Two cameras, two lamps and a laser block must tilt together across an underwater vehicle's nose. This part carries them all.

Datum: the tilt axis at mid-length; x runs along it.

- The pivots' inner faces stand at x = +190 at the driven end and −189 at the free end.
- A hub for a 16 mm pivot shaft sits in each end, held by a 6 mm upright pin at x = ±166.
- Lamp brackets bolt to the front with M5 screws at x = ±155 and ±177, at axis height.
- Camera saddles hang below, 20 mm under the axis. Their M5 screws are at x = ±51 and ±109, 11 mm ahead of and behind the axis.
- The laser block stands 20 mm above the axis. Its M5 screws are at x = 31 and 99, over the axis.
- 20 N m at one end when stalled; the load is about 6 kg.
- Sea water at 457 m; it may not trap air.
- 25 a year.

The lasers only give a true scale if they stay in line with the cameras, so the bar should resist twist. A closed box does that with little mass. I saw it from 6061 extrusion, 60 × 40 × 3 mm and 376 mm long, which leaves 2 mm at the driven end and 1 mm at the free one.

Stalled, the walls see 20,000 / (2 × 57 × 37 × 3) = 1.6 MPa of shear. The 3 mm wall is thus far stronger than the torque needs and gives the screw heads a firm seat.

The 40 mm height puts the saddles and laser block at their distances from the axis. Their screws sit inside the box, each in a 5.5 mm hole, and go in through a 10 mm hole in the opposite wall. The laser block covers some of these openings; the rest let the bar flood. Two 6.1 mm holes take the hub pins, and four in the front the lamp screws.

CAD program (build123d, mm):

```python
"""Tilt bar."""

from dataclasses import dataclass
from build123d import *

AHEAD = (0, -1, 0)
DOWN = (0, 0, -1)
SIDES = (1, -1)  # port, starboard
BELOW = (Align.CENTER, Align.CENTER, Align.MAX)


def facing(at, z, x=None):
    """A place whose z axis points along z."""
    return Location(Plane(at, x_dir=x, z_dir=z))


@dataclass
class Holes:
    """Like holes. Each place lies at a mouth and faces out of it; with a pitch they are tapped to depth; sink is a countersink's diameter."""
    places: list
    d: float
    depth: float
    pitch: float = 0
    blind: bool = False
    sink: float = 0

    @property
    def drill(self):
        return round(self.d - self.pitch + 0.01, 1)

    @property
    def drilled(self):
        return self.depth + 3 * self.pitch * self.blind


TILT_BAR_HALF, TILT_BAR_W, TILT_BAR_H, TILT_BAR_WALL, HUB_L = 188, 60, 40, 3, 44
LAMP_X = TILT_BAR_HALF - HUB_L / 2
LAMP_SCREW_PITCH = 22
CAMERA_X = 80
SADDLE_Y = 17
SADDLE_SCREW = (29, -6)
LASER_X = 65
LASER_BLOCK_Y = -10
LASER_BLOCK_HOLES = Holes([facing((s * 34, 0, LASER_BLOCK_Y), (0, -1, 0)) for s in SIDES], 5, 14.5, 0.8, blind=True)
SADDLE_SCREWS = [(s * CAMERA_X + a * SADDLE_SCREW[0], b * (SADDLE_Y + SADDLE_SCREW[1])) for s in SIDES for a in SIDES for b in SIDES]
LASER_SCREWS = [(LASER_X + place.position.X, 0) for place in LASER_BLOCK_HOLES.places]
TILT_BAR_HOLES = [  # saddle and laser screws sit inside the bar and are reached through the opposite wall; lamp screws go in from the front
    Holes([Pos(x, y, TILT_BAR_H / 2) for x, y in SADDLE_SCREWS] + [facing((x, y, -TILT_BAR_H / 2), DOWN) for x, y in LASER_SCREWS], 10, TILT_BAR_WALL),
    Holes([Pos(x, y, TILT_BAR_H / 2) for x, y in LASER_SCREWS] + [facing((x, y, -TILT_BAR_H / 2), DOWN) for x, y in SADDLE_SCREWS]
          + [facing((s * LAMP_X + a * LAMP_SCREW_PITCH / 2, -TILT_BAR_W / 2, 0), AHEAD) for s in SIDES for a in SIDES], 5.5, TILT_BAR_WALL),
    Holes([Pos(s * LAMP_X, 0, TILT_BAR_H / 2) for s in SIDES], 6.1, TILT_BAR_H)]


def drill(*sets):
    """Cuts sets of Holes into the part being built."""
    for holes in sets:
        with Locations(*holes.places):
            Cylinder(holes.d / 2, holes.depth, align=BELOW, mode=Mode.SUBTRACT)
            if holes.sink:
                Cone(1, holes.sink - 1, holes.sink - 2, rotation=(0, 0, 45), mode=Mode.SUBTRACT)
            if holes.blind:
                Cylinder(holes.drill / 2, holes.drilled, align=BELOW, mode=Mode.SUBTRACT)
                with Locations((0, 0, -holes.drilled)):
                    Cone(0, holes.drill / 2, 0.3 * holes.drill, align=BELOW, mode=Mode.SUBTRACT)


def box_section(w, h, wall, x):
    with BuildSketch(Plane.YZ.offset(x)) as section:
        Rectangle(w, h)
        Rectangle(w - 2 * wall, h - 2 * wall, mode=Mode.SUBTRACT)
    return section.sketch


with BuildPart() as bar:
    extrude(box_section(TILT_BAR_W, TILT_BAR_H, TILT_BAR_WALL, 0), TILT_BAR_HALF, both=True)
    drill(*TILT_BAR_HOLES)

result = bar.part
```
